A sensor cable follows a lift carriage up and down by running over a pulley at the head of the moving mast. Please design the pulley, 300 a year.

It turns on a fixed steel pin of 25 mm diameter, which crosses the truck level. Along the pin, measured from the truck's centreline, two steel faces at -37 and +37 mm locate it. The cable is 8 mm thick and lies at -22 mm. Both of its runs hang 45 mm from the pin's axis. The mast's crosshead is 61 mm above that axis.

A 1 mm measuring wire runs vertically past the pin at +25 mm, 26 mm from the axis. It must never be touched.

The load is only the cable's weight. The cable runs at 50 mm/s, and nobody will oil this place.

The load is tiny and there's no oil, so the pulley runs straight on its pin. Acetal does that without a bush and turns easily from rod. The bore is 25.2 mm.

For the cable's centre to run at 45 mm radius, the groove's floor is 82 mm in diameter. The flanges are 98 mm, so the groove is 8 mm deep and takes the whole cable. That leaves 12 mm under the crosshead. The groove is 12 mm wide, so the cable isn't pinched if it wanders.

The cable lies off centre, so the wheel sits at one end and a plain hub reaches to the other face. At 73.4 mm overall, the piece has 0.6 mm of end play and needs no separate spacer. The hub is only 36 mm in diameter, because the measuring wire passes there: 26 - 18 - 0.5 leaves 7.5 mm.

The part in CadQuery (millimetres):

```python
"""Cable pulley. It turns about z; z = 0 is its end at -36.7 from the truck's centreline, and z runs toward the + side."""

import cadquery as cq

SHEAVE_Y = 72
SHEAVE_R = 45
HANGER_T, HANGER_GAP, SHEAVE_SHIM = 12, 42, 2  # plates 12 thick carry the pin, in pairs 42 apart, centred at -72 and +72; a pack of steel shims on each inner plate, drawn 2 thick, is made up on assembly to fill what the welding leaves
PULLEY_Y = -22

HANGER_IN = SHEAVE_Y - HANGER_GAP / 2 - HANGER_T
PULLEY_L = 2 * (HANGER_IN - SHEAVE_SHIM) - 0.6  # it runs between the shims' faces at -37 and +37, with 0.6 of end play
PULLEY_AT = PULLEY_Y + PULLEY_L / 2
CARRIAGE_CABLE_D = 8

RIM_R = (2 * SHEAVE_R + 8) / 2
GROOVE_R = (2 * SHEAVE_R - CARRIAGE_CABLE_D) / 2
HUB_R = 36 / 2
BORE_R = 25.2 / 2
EDGE = 0.5  # chamfers; grooves keep their sharp edges

pulley = (
    cq.Workplane("XZ")
    .polyline([
        # rim and cable groove
        (RIM_R - EDGE, 0),
        (RIM_R, EDGE),
        (RIM_R, PULLEY_AT - 6),
        (GROOVE_R, PULLEY_AT - 6),
        (GROOVE_R, PULLEY_AT + 6),
        (RIM_R, PULLEY_AT + 6),
        (RIM_R, 2 * PULLEY_AT - EDGE),
        (RIM_R - EDGE, 2 * PULLEY_AT),
        # hub
        (HUB_R, 2 * PULLEY_AT),
        (HUB_R, PULLEY_L - EDGE),
        (HUB_R - EDGE, PULLEY_L),
        # bore
        (BORE_R + EDGE, PULLEY_L),
        (BORE_R, PULLEY_L - EDGE),
        (BORE_R, EDGE),
        (BORE_R + EDGE, 0),
    ])
    .close()
    .revolve(360, (0, 0, 0), (0, 1, 0))
)

result = pulley
```
